- One of two parallel beams that form a gantry arm in a liquid handling machine. A tool carrier runs along both on ball rails.
- Datum: the front end, at the top face; distances run backward.
- Ends: upright plates, 12.7 mm thick, with 589.3 mm between them. Each is held by M6 countersunk screws, 13 and 38 mm below the top.
- On top: a 15 mm profile rail, 510 mm long, centred at 309.3 mm, with M4 screws 60 mm apart. Rubber end stops stand on the rail over its outermost holes, at 69.3 and 549.3 mm, and are bolted down through them.
- Load: the tool presses down with 768 N, so it lifts the two beams, about 384 N each, at worst at mid-length. Bending should stay under 0.15 mm.
- Room for the section: 28 mm wide, 65 mm high, because tools pass inside and below.
- 10 to 30 °C, indoors.
- Four in each machine, 1,200 a year.

Stiffness decides this beam. A solid 6061 aluminium bar of 25.4 x 50.8 mm, set on edge, bends 384 x 589³ / (48 x 69,000 x 277,500) = 0.09 mm with the load in the middle. The same bar laid flat would bend four times as much, 0.34 mm, and would not fit the 28 mm of width.

Solid stock weighs 2 kg a piece, but it needs only sawing, drilling, tapping and anodising. It also has metal for threads wherever they are wanted, in the ends as well as on top.

The top has nine M4 threads at a pitch of 60 mm. Seven hold the rail. The outer two take the longer screws of the end stops, which pass through the rail's last holes, so the stops need no seats of their own. Their holes are 12.5 mm deep, the others 8.8 mm.

Each end has two M6 threads, 25 mm apart in height, so that the joint resists tilting. The screws reach 17.3 mm into the bar, nearly three diameters.

CAD program (OpenSCAD, mm):

```openscad
// Side bar. The top face is at z = 0 and y runs backward.
// The front end, from which the brief measures, is at y = -324.3.

$fn = 96;

// Thread pitch by screw size
PITCH = [[3, 0.5], [4, 0.7], [5, 0.8], [6, 1], [8, 1.25]];

PLATE = 12.7;

// Profile rail
RAIL_HEIGHT = 15;
RAIL_PITCH = 60;
RAIL_SCREW = 4;
RAIL_SINK = 5.3;

ROW_MID = -15;
ARM_FRONT = -324.3;
ARM_BACK = 265;
SIDE_BAR = [25.4, 50.8];
Y_RAIL_L = 510;
Y_BUFFER = [16, 10];
Y_STOP = 4 * RAIL_PITCH;

Y_RAIL_SCREW_L = 16;
Y_RAIL_SCREWS = floor((Y_RAIL_L - 2 * RAIL_PITCH - 12) / RAIL_PITCH) + 1;
Y_BUFFER_SCREW = [4, 35];  // diameter, length
BAR_BOLT = [6, 30];        // diameter, length
BAR_BOLT_Z = [-13, -38];

function pair(half, about = 0) = [about - half, about + half];
function row(pitch, count, about = 0) =
    [for (k = [0 : count - 1]) about + pitch * (k - (count - 1) / 2)];

// Tapped hole of a screw whose head sits at z = 0, pointing down
module tap(d, length) {
    depth = length + 3.5 * lookup(d, PITCH);
    translate([0, 0, -depth])
        cylinder(d = d, h = depth);
}

difference() {
    translate([-SIDE_BAR[0] / 2, ARM_FRONT, -SIDE_BAR[1]])
        cube([SIDE_BAR[0], ARM_BACK - ARM_FRONT, SIDE_BAR[1]]);

    // Bolts through the end plates
    for (z = BAR_BOLT_Z) {
        translate([0, ARM_FRONT - PLATE, z])
            rotate([90, 0, 0])
                tap(BAR_BOLT[0], BAR_BOLT[1]);
        translate([0, ARM_BACK + PLATE, z])
            rotate([-90, 0, 0])
                tap(BAR_BOLT[0], BAR_BOLT[1]);
    }

    // Rail screws
    for (y = row(RAIL_PITCH, Y_RAIL_SCREWS, ROW_MID))
        translate([0, y, RAIL_HEIGHT - RAIL_SINK])
            tap(RAIL_SCREW, Y_RAIL_SCREW_L);

    // Buffer screws
    for (y = pair(Y_STOP, ROW_MID))
        translate([0, y, RAIL_HEIGHT + Y_BUFFER[1]])
            tap(Y_BUFFER_SCREW[0], Y_BUFFER_SCREW[1]);
}
```
